Background: a robot's load plate rises 90 mm on two scissors, and a finger must never reach them. A guard hangs from the moving steel frame round each scissor. This part is its outer side and both ends; a separate flat wall closes the inner side.

Lowered positions on the right: x from the robot's middle, y rearward, z from the floor.
- Frame underside at z 119; chassis floor at z 16.
- Deck opening: x up to 155, y -125 to 162. The deck is 2 mm thick, its underside at z 116.
- Scissor parts inside reach x 148.5 and y -118 to 156.
- A fixed axle head outside reaches in to x 153.5.
- A fixed cross rib in front has its rear face at y -124. It reaches out to x 150 and up to z 114.
- The inner wall's inboard face is at x 105.
- A gate on that wall has two screws facing outward, at y 106 and 146, z 71, driven from outside.
- The deck opening must stay closed at full height.
- No load but knocks. 200 a year.

Between the scissor at x 148.5 and the axle head at 153.5 there are 5 mm for a moving wall. A 2 mm sheet from x 150 to 152 leaves 1.5 mm on both sides. DC01 bends sharply and welds well, so the part is one laser-cut blank with both end walls bent on the brake. The inside radius is 2 mm.

It runs from y -122 to 159, 3 mm from the deck's edges: too narrow for a fingertip. The front end wall passes the cross rib with 2 mm to spare. The end walls are 47 mm deep overall and reach x 105, so the inner wall fits between them and is welded there. The top edges are welded to the frame.

The height is 96 mm. Lowered, the bottom edge is at z 23, 7 mm above the floor. Raised by 90 it is at z 113, still 3 mm below the deck's underside, so the opening never uncovers.

Two 6 mm holes in the outer wall let a driver through to the gate's screws.

The part in build123d (millimetres):

```python
"""Shroud. The outer wall, with its outside on z = 0, and both end walls.

Drawn as seen from the right: its x is the robot's y, its y points up from half the height (the robot's z 71, lowered), and its z points outward from the robot's x 152.
"""

from build123d import *

SIDES = (1, -1)  # rear, front
SHROUD_T, SHROUD_X0, SHROUD_X1, SHROUD_Y0, SHROUD_Y1, SHROUD_H = 2, 105, 152, -122, 159, 96
GATE_Y = 126
GATE_PITCH = 40
GATE_ACCESS_D = 6
GATE_POSTS = [(GATE_Y + a * GATE_PITCH / 2, 0) for a in SIDES]


def flange(root, heading, toward, width, t, reach, radius=None):
    """A square bend, of radius t unless given, and its leg. It starts at root on the sheet's outer face and ends reach from that face."""
    inner = radius or t
    outer = inner + t
    with BuildPart() as leg:
        with BuildSketch(Plane(root, x_dir=heading, z_dir=Vector(heading).cross(Vector(toward)))):
            with Locations((0, outer)):
                Circle(outer)
                Circle(inner, mode=Mode.SUBTRACT)
                Rectangle(outer, outer, align=(Align.MIN, Align.MAX), mode=Mode.INTERSECT)
            with Locations((inner, outer)):
                Rectangle(t, reach - outer, align=(Align.MIN, Align.MIN))
        extrude(amount=width / 2, both=True)
    return leg.part


t, ends = SHROUD_T, (SHROUD_Y1 - 2 * SHROUD_T, SHROUD_Y0 + 2 * SHROUD_T)
with BuildPart() as shroud:
    with BuildSketch():
        with Locations((sum(ends) / 2, 0)):
            Rectangle(ends[0] - ends[1], SHROUD_H)
        with Locations(GATE_POSTS):
            Circle(GATE_ACCESS_D / 2, mode=Mode.SUBTRACT)  # the driver's way to the gate's screws
    extrude(amount=-t)
    for s, end in zip(SIDES, ends):
        add(flange((end, 0, 0), (s, 0, 0), (0, 0, -1), SHROUD_H, t, SHROUD_X1 - SHROUD_X0))

result = shroud.part
```
